Behind a stack of drawers a sliding bar moves up 14.8 mm to lock them. This part guides it and takes its load into the cabinet's back. Datum: the lock rod's axis at the back's inner face; x to the right as seen from the cabinet's front, y forward, z up.

- Back: 1.2 mm sheet with four 4.2 mm holes at x = ±40, z = −721 and −11.
- Bar: 2 mm steel, between x = −20 and 28, front edge at y = 29.3. Four hooks pass forward at x = −20 to −18. Their lower edges rest at z = −100, −212, −324 and −436; each has a 12 mm arm and is 27 high overall.
- Rod: 6 mm, turning, with a flattened end 11.8 x 2.4 that must pass through from behind.
- Drawer parts come back to y = 35.3. The worktop's underside is at z = 22.5.

A locked drawer may pull a hook forward with 300 N. Dry; 1,000 a year.

The bar needs walls on three sides and the back supplies the fourth, so a hat section does the job. It is 1.5 mm DC01, laser cut, folded and zinc plated, which keeps the sliding play better than a thick coat would.

The crown's outer face is 31.3 mm from the back, 4 mm clear of the drawers. Inside, it leaves 0.5 mm in front of the bar. It is 60 mm wide, with 0.5 mm beside the bar's right edge. On the left, slots 3 mm wide guide the 2 mm hooks. They are 30.8 mm high: enough for a whole hook to enter from behind, and for the arm's lift with 2 mm over at each end.

The rod's hole is round, with two side notches for the flattened end.

Feet 20 mm wide take four rivets, 710 mm apart in height. A 300 N pull midway gives 53 N m, about 25 MPa in the hat.

The model, in OpenSCAD:

```openscad
// Lock guide, in the cabinet's axes: x = 0 is its middle, y runs backward from its front, z up from the ground.
// The brief's datum lies at (0, 618.8, 1026), and its y runs the other way.

$fn = 96;

THIN = 1.0;
COVER = 1.2;
SKIN = 1.5;
STOUT = 2.0;
DEPTH = 620;
RAIL = 1002;
DECK = 1050;
REAR = DEPTH - COVER;
STIFFENER_H = 14;
RIVET_HOLE = 4.2;
DRAWER_H = 105;
TRAY_H = 53;
DRAWER_GAP = 7;
FLOOR_UP = THIN + STIFFENER_H;  // the front hangs this far below the floor
TRAY_TOP = 996;
HEIGHTS = [TRAY_H, DRAWER_H, DRAWER_H, DRAWER_H];
TOPS = [for (i = [0:3]) TRAY_TOP - sum_first(HEIGHTS, i) - i * DRAWER_GAP];
LOCK_Z = (RAIL + DECK) / 2;
ROD_WIRE = 6;
ROD_BEND = 9;
CRANK_ANGLE = 30;
CRANK_WEB = 10;
CRANK = 2 * ROD_BEND * (1 - cos(CRANK_ANGLE)) + CRANK_WEB * sin(CRANK_ANGLE);
FLAT_W = 1.96 * ROD_WIRE;
GUIDE_HALF = 30;
GUIDE_FACE = 587.5;
GUIDE_Z = [280, 1040];
GUIDE_FOOT = 20;
GUIDE_RIVETS = [
    for (s = [-1, 1], z = [GUIDE_Z[0] + 25, GUIDE_Z[1] - 25])
        [s * (GUIDE_HALF + GUIDE_FOOT / 2), z]
];
BAR_PLAY = 0.5;
HOOK_X = -19;
HOOK_ARM = 12;
HOOK_RISE = 15;
HOOK_CLEAR = 3;
EPS = 0.1;

// sum of the first n items of v
function sum_first(v, n) = n == 0 ? 0 : v[n - 1] + sum_first(v, n - 1);

// points of an arc about c, from angle a to angle b
function arc(c, r, a, b, n = 24) =
    [for (i = [0:n]) c + r * [cos(a + (b - a) * i / n), sin(a + (b - a) * i / n)]];

// Folded hat section with its feet on y = rear, extruded between the two heights.
module hat(half, face, rear, foot, t, z) {
    // centres of the bends, t inside and 2 * t outside
    front_bend = [half - 2 * t, face + 2 * t];
    foot_bend = [half + t, rear - 2 * t];
    right = concat(
        arc(front_bend, t, -90, 0),
        arc(foot_bend, 2 * t, 180, 90),
        [[half + foot, rear], [half + foot, rear - t]],
        arc(foot_bend, t, 90, 180),
        arc(front_bend, 2 * t, 0, -90)
    );
    left = [for (i = [len(right) - 1:-1:0]) [-right[i][0], right[i][1]]];
    translate([0, 0, z[0]])
        linear_extrude(z[1] - z[0])
            polygon(concat(right, left));
}

HOOK_FEET = [
    for (i = [0:3])
        TOPS[i] - HEIGHTS[i] + FLOOR_UP - STOUT - HOOK_CLEAR - HOOK_RISE - HOOK_ARM
];

wing = FLAT_W / 2 + 0.3;
r = ROD_WIRE / 2;
depth = REAR - GUIDE_FACE;

// Cuts a profile, drawn in x and z, from the rear through to the face.
module from_back() {
    translate([0, REAR + EPS, 0])
        rotate([90, 0, 0])
            linear_extrude(depth + 2 * EPS)
                children();
}

module hooks() {
    for (z = HOOK_FEET)
        translate([HOOK_X, z + HOOK_ARM / 2 + CRANK])
            square([STOUT + 2 * BAR_PLAY, HOOK_ARM + 2 * CRANK + 4], center = true);
}

module rod() {
    translate([0, LOCK_Z])
        circle(r + 0.2);
}

// lets the rod's flat through
module flat() {
    translate([0, LOCK_Z])
        polygon([
            [wing, -r / 2], [wing, r / 2], [1, r], [-1, r],
            [-wing, r / 2], [-wing, -r / 2], [-1, -r], [1, -r]
        ]);
}

module rivets() {
    for (p = GUIDE_RIVETS)
        translate(p)
            circle(d = RIVET_HOLE);
}

difference() {
    hat(GUIDE_HALF, GUIDE_FACE, REAR, GUIDE_FOOT, SKIN, GUIDE_Z);
    from_back() {
        hooks();
        rod();
        flat();
        rivets();
    }
}
```
